- Right half of the cover on a robot's upper arm. Datum: a point on the limb's centre line 366 mm below the elbow axis; z up, x forward, y to the left.
- Metal frame inside: face at y = −22, 118 mm wide at z = 87 and 94 mm at z = 316. M3 threads at (x, z) = (46, 91), (−55, 91), (−50, 167), (−43, 280).
- Foot: goes over a 124 mm ring that ends at z = 80.5.
- Elbow: the next link's sides pass at y = ±29.5, and it closes in 53 mm behind the elbow axis. The motor comes out sideways there, its cables up to 44 mm from the axis.
- Left half: meets at y = 0.
- Front panel, edge through (62, 86), (−16, 188), (−16, 278), (90, 300).
- A 5.5 mm outside cable is tied on at (−65, −12, 296). It comes with a moulded plug on each end, 10 and 14 mm across.
- Knocks and hands only. 40 a year, painted.

Forty a year of a curved, hollow shape with deep bosses doesn't pay for a mould, so it is printed in PA12 powder and painted, with a 2.5 mm wall.

The section starts round, 136 mm across, which leaves 3.5 mm round the ring, and tapers to about 114 mm. Near the elbow it drops over a sloped ledge to a drum of 52 mm radius that reaches only to y = −28. That clears the next link by 1.5 mm at the side and 1 mm behind. A 91 mm opening in the drum lets motor and cables out.

Four 9.5 mm bosses run down to the frame, so the screws clamp on metal and don't bend the skin. The heads sit in 6.6 mm counterbores.

The edges stop 0.2 mm short of the middle plane and 0.4 mm short of the panel, so that painted parts don't touch. An eye with a 7 mm hole, printed in one with the shell, holds the cable. A closed ring can't be threaded, as the smaller of the cable's two plugs is 3 mm too big for the hole. So the eye has a 4.5 mm slit through its left wall, over its whole height, and the 5.5 mm cable is pressed in from the side. The slit is 1 mm narrower than the cable, which keeps it in.

The part in build123d (millimetres):

```python
"""Upper arm shell right."""

import functools
import math
from collections import namedtuple
from build123d import *

UPPER_ARM = 366
FOREARM = 312
CLEAR = {2.5: 2.9, 3: 3.4, 4: 4.5, 5: 5.5, 6: 6.6}
Y = Vector(0, 1, 0)
Gear = namedtuple("Gear", "size torques od flange pcd count m body depth out length bore shaft out_d out_pcd out_count out_m in_d in_pcd grams")
Motor = namedtuple("Motor", "torque od stack overhang gap_d bore rim lead grams")
Brake = namedtuple("Brake", "torque d bolts cap_r bore flats corners hub grams")  # cap_r: of the rear cap that carries it; the small one has a flange of its own
Module = namedtuple("Module", "name gear motor brake sleeve end rear_r tube disc disc_r window web rim_r rim_count rim_m lug_angle buffer")
MEDIUM = Module("Medium", Gear(20, (40, 49, 82), 95, 8, 84, 12, 3, 74, 25.5, 19, 51.5, 21, 26, 62, 46, 8, 4, 34, 27.5, (938, 276, 120)),
                Motor(0.75, 70, 10, 5, 51, 40, 2, 3.2, (89, 103, 72)), Brake(1, 50, 21.5, 29, 27, 21, 23.4, 8, (105, 15)), 78, -50, 36.2, 15, 7, 44.5, 33, 1.1, 41, 8, 3, 45, 3)
SMALL = Module("Small", Gear(14, (10, 14, 36), 74, 7, 64, 8, 3, 54, 26, 19, 52.5, 14, 18, 45, 34, 8, 3, 27, 20.5, (483, 142, 74)),
               Motor(0.25, 50, 8, 4, 37, 30, 1.6, 2.8, (40, 43, 18)), Brake(0.2, 36, 0, 0, 21, 14.5, 16.2, 5, (62, 7)), 58, -49, 26.5, 12, 6, 35.5, 24.2, 1.4, 32.3, 6, 3, 0, 2)
BUS = 4.5
THIN_BUS = 3.5
SEAT = dict(base=134, shoulder=22, upper_arm=52, elbow=14, forearm=36, wrist=12, hand=15.5)
WALL, THIN_WALL, SEAM = 2.5, 1.8, 0.4  # shells, forearm and wrist shells, gap between two shells
BOSS, SHELL_SINK = 9.5, 6.6  # screw boss and counterbore of the shells
GROOVE = 0.6
Limb = namedtuple("Limb", "name roll pitch roll_seat pitch_seat length rows wall drum half ledge saddle blend panel screws ring floor box box_end tongue m foot_bolts lid_bolts boards bus clip ring_hole")
UPPER = Limb("Upper arm", MEDIUM, MEDIUM, SEAT["upper_arm"], SEAT["elbow"], UPPER_ARM,
             ((68, 68, 68, 2), (130, 65, 65, 2.1), (190, 63, 62, 2.3), (250, 60, 59, 2.4), (322, 57, 56, 2.5)), WALL, 52, 28, 306, 285, 4,
             ((90, 86), (62, 86), (-16, 188), (-16, 278), (90, 300)),
             ((46, 91, 43, 30), (-55, 91, 29, 16), (-50, 167, 32, 20), (-43, 280, 34, 20), (44, 167, 40, 30), (37, 280, 40, 30)),
             (62, 48), 9, (20, 59, 47), 316, 10, 5, (29.5, 12.5), ((51, 128), (47, 222), (20, 311)), ((0, 222, 90),), BUS, (7, 165, 0), (205, 60))
FORE = Limb("Forearm", SMALL, SMALL, SEAT["forearm"], SEAT["wrist"], FOREARM,
            ((61, 53, 53, 2), (110, 50, 52, 2.2), (170, 46, 51, 2.5), (220, 42, 50, 2.8), (276, 38, 49, 3)), THIN_WALL, 39.3, 24.5, 250, 249, 2,
            ((70, 96), (44, 96), (2, 160), (2, 236), (70, 236)),
            ((-36, 74, 31, 20), (-35, 142, 29, 16), (-22, 240, 41, 30), (34, 156, 30, 20), (27, 226, 38, 25)),
            (47, 51), 9, (18, 44, 33), 273, 8, 4, (14, 11.5), ((26, 75), (33, 176), (25, 268)), ((0, 126, 90), (-2, 202, 140)), THIN_BUS, (22, 86, 90), (147, 55))
LID = 2
CABLE_EYE = (-65, -12, 296)
DRUM_SEAM = 276


def polar(r, degrees):
    return r * math.cos(math.radians(degrees)), r * math.sin(math.radians(degrees))


def ring_of(r, count, start=0, u=0, v=0):
    return [(u + a, v + b) for a, b in (polar(r, start + 360 * k / count) for k in range(count))]


def mirrored(half):
    """The whole of an outline that is symmetric in its first coordinate."""
    return [*half, *[(-p[0], *p[1:]) for p in reversed(half)]]


def outline(points, radius=0):
    """A face through (u, v) or (u, v, corner radius)."""
    face = Face(Wire.make_polygon([(p[0], p[1], 0) for p in points]))
    face = face if face.normal_at().Z > 0 else Face(Wire.make_polygon([(p[0], p[1], 0) for p in reversed(points)]))
    for p in points:
        if r := (p[2] if len(p) > 2 else radius):
            face = face.fillet_2d(r, [face.vertices().sort_by_distance((p[0], p[1], 0))[0]])
    return face


def oblong(u0, u1, v0, v1, radius=0):
    return outline([(u0, v0), (u1, v0), (u1, v1), (u0, v1)], radius)


def belt(*circles):
    """The face inside a belt laid anticlockwise round circles (u, v, r); r = 0 is a corner."""
    spans = []
    for (u0, v0, r0), (u1, v1, r1) in zip(circles, circles[1:] + circles[:1]):
        spans.append(math.degrees(math.atan2(v1 - v0, u1 - u0) - math.acos((r0 - r1) / math.hypot(u1 - u0, v1 - v0))))
    on = lambda c, a: Vector(c[0], c[1]) + Vector(polar(c[2], a))
    edges = []
    for k, c in enumerate(circles):
        a, b = spans[k - 1], spans[k]
        if c[2]:
            edges.append(Edge.make_three_point_arc(on(c, a), on(c, a + (b - a) % 360 / 2), on(c, b)))
        edges.append(Edge.make_line(on(c, b), on(circles[(k + 1) % len(circles)], b)))
    return Face(Wire(edges))


def disc(r, u=0, v=0):
    return Face(Wire.make_circle(r, Plane((u, v, 0))))


def plane_y(y):
    """Sketch plane with (x, z) at y; it extrudes toward -y."""
    return Plane.XZ.offset(-y)


def along_x(face, x0, x1):
    """A face drawn in (y, z), extruded from x0 to x1."""
    return Solid.extrude(Plane.YZ.offset(x0) * face, (x1 - x0, 0, 0))


def along_y(face, y0, y1):
    """A face drawn in (x, z), extruded from y0 to y1."""
    return Solid.extrude(plane_y(y0) * face, (0, y1 - y0, 0))


def along_z(face, z0, z1):
    return Solid.extrude(Plane.XY.offset(z0) * face, (0, 0, z1 - z0))


def lofted(rows, wall=0):
    """A smooth solid along z through rows of (z, half x, half y, fullness); the room inside is open at both ends."""
    wires = []
    for k, (z, a, b, n) in enumerate(rows):
        before, after = rows[max(k - 1, 0)], rows[min(k + 1, len(rows) - 1)]
        inset = wall * math.hypot(1, (after[1] - before[1]) / (after[0] - before[0]))
        z += bool(wall) * 0.5 * ((k == len(rows) - 1) - (k == 0))
        reach = lambda c, s: (abs(c / (a - inset)) ** n + abs(s / (b - inset)) ** n) ** (-1 / n)
        points = [(c * reach(c, s), s * reach(c, s), z) for c, s in ring_of(1, 32)]
        wires.append(Wire([Edge.make_spline(points, periodic=True, parameters=list(range(33)))]))
    return Solid.make_loft(wires)


def creases(solid, cosine=0.5):
    """The edges where the normals of two faces differ by more than the angle of this cosine."""
    found = []
    for edge in solid.edges():
        normals = [f.normal_at(edge @ 0.5) for f in solid.faces() if any(edge.is_same(e) for e in f.edges())]
        if len(normals) == 2 and normals[0].dot(normals[1]) < cosine:
            found.append(edge)
    return found


@functools.cache
def limb_skin(k, wall=0):
    """A tapering limb that narrows over a ledge to the drum of its pitch joint."""
    neck, flank = k.length - k.drum + 3, k.rows[-1][1] - wall + 4
    scoop = along_x(outline([(k.half - wall, k.length + 2 * k.drum), (k.half - wall, neck - wall - 7, 9 + wall), (2.5 * k.half, k.saddle - wall),
                             (4 * k.half, k.saddle - wall), (4 * k.half, k.length + 2 * k.drum)]), -2 * k.drum, 2 * k.drum)
    with BuildSketch() as side:
        add(belt((0, k.length, k.drum - wall), (-flank, k.ledge - 8, 0), (flank, k.ledge - 8, 0)))
        add(outline(mirrored([(flank, k.ledge - 8), (2 * flank, k.ledge - 60), (2 * flank, 0)])))
    tube = lofted([*k.rows, (k.length + 8, k.rows[-1][1] + 5, k.rows[-1][2], 4), (k.length + k.drum + 5, k.rows[-1][1] + 8, k.rows[-1][2], 4)], wall)
    limb = (tube & along_y(side.face(), -3 * k.half, 3 * k.half)).cut(scoop, scoop.mirror(Plane.XZ))
    return limb if wall else limb.fillet(k.blend, [e for e in creases(limb, 0.9) if (e @ 0.5).Z > k.saddle])


def hollow(skin, wall, screws, openings=(), axis=Y):
    """The skin less its room, with a boss down to the frame at each screw: (seat of the head, height of the frame there)."""
    bosses, holes = [], []
    for seat, frame in screws:
        way = axis * math.copysign(1, seat.dot(axis) - frame)
        foot = Plane(seat + axis * (frame - seat.dot(axis)), z_dir=way)
        bosses.append(Solid.make_cylinder(BOSS / 2, 80, foot))
        holes += [Solid.make_cylinder(CLEAR[3] / 2, 80, foot), Solid.make_cylinder(SHELL_SINK / 2, 40, Plane(seat, z_dir=way))]
    return (skin(0) - skin(wall).cut(*bosses)).cut(*holes, *openings)


def half_of(shell, side):
    return shell & along_y(oblong(-300, 300, -100, 500), side * SEAM / 2, side * 200)


def panel_prism(points, grow=0):
    return along_y(Face(outline(points, 6).outer_wire().offset_2d(grow)) if grow else outline(points, 6), -200, 200)


def limb_screws(k):
    return [(Vector(x, side * seat, z), side * k.box[0] - LID * (side < 0), length) for x, z, seat, length in k.screws for side in (1, -1)]


@functools.cache
def limb_shell(k):
    opening = along_y(disc(k.pitch.disc_r + 1, 0, k.length), -50, 50)
    return hollow(functools.partial(limb_skin, k), k.wall, [s[:2] for s in limb_screws(k)], [opening])


k = UPPER
side = -1

with BuildPart() as shell:
    add(half_of(limb_shell(k), side))
    add(panel_prism(k.panel, SEAM), mode=Mode.SUBTRACT)
    if k is FORE:  # past a cross seam the drum is one band, which belongs to the right shell
        band = along_y(oblong(-60, 60, DRUM_SEAM - side * SEAM / 2, 2 * k.length), -1, k.half - k.wall - 1 + side * SEAM / 2)
        if side < 0:
            add(limb_shell(k) & band)
            add(along_z(disc(60), DRUM_SEAM - GROOVE / 2, DRUM_SEAM + GROOVE / 2) - limb_skin(k, GROOVE), mode=Mode.SUBTRACT)
        else:
            add(band, mode=Mode.SUBTRACT)
    if k is UPPER and side < 0:  # the eye that the gripper's cable is tied to
        x, y, z = CABLE_EYE
        add(along_z(belt((x, y, 5.5), (x + 7.5, y, 1.5)) - disc(3.5, x, y), z - 2.5, z + 2.5) + along_z(oblong(x + 4.5, x + 9, y - 2.5, y + 2.5), z - 2.5, z + 2.5))
        add(along_z(oblong(x - 2.25, x + 2.25, y, y + 6), z - 3, z + 3), mode=Mode.SUBTRACT)  # slit that the cable is pressed in through: its plugs don't pass the hole

result = shell.part
```
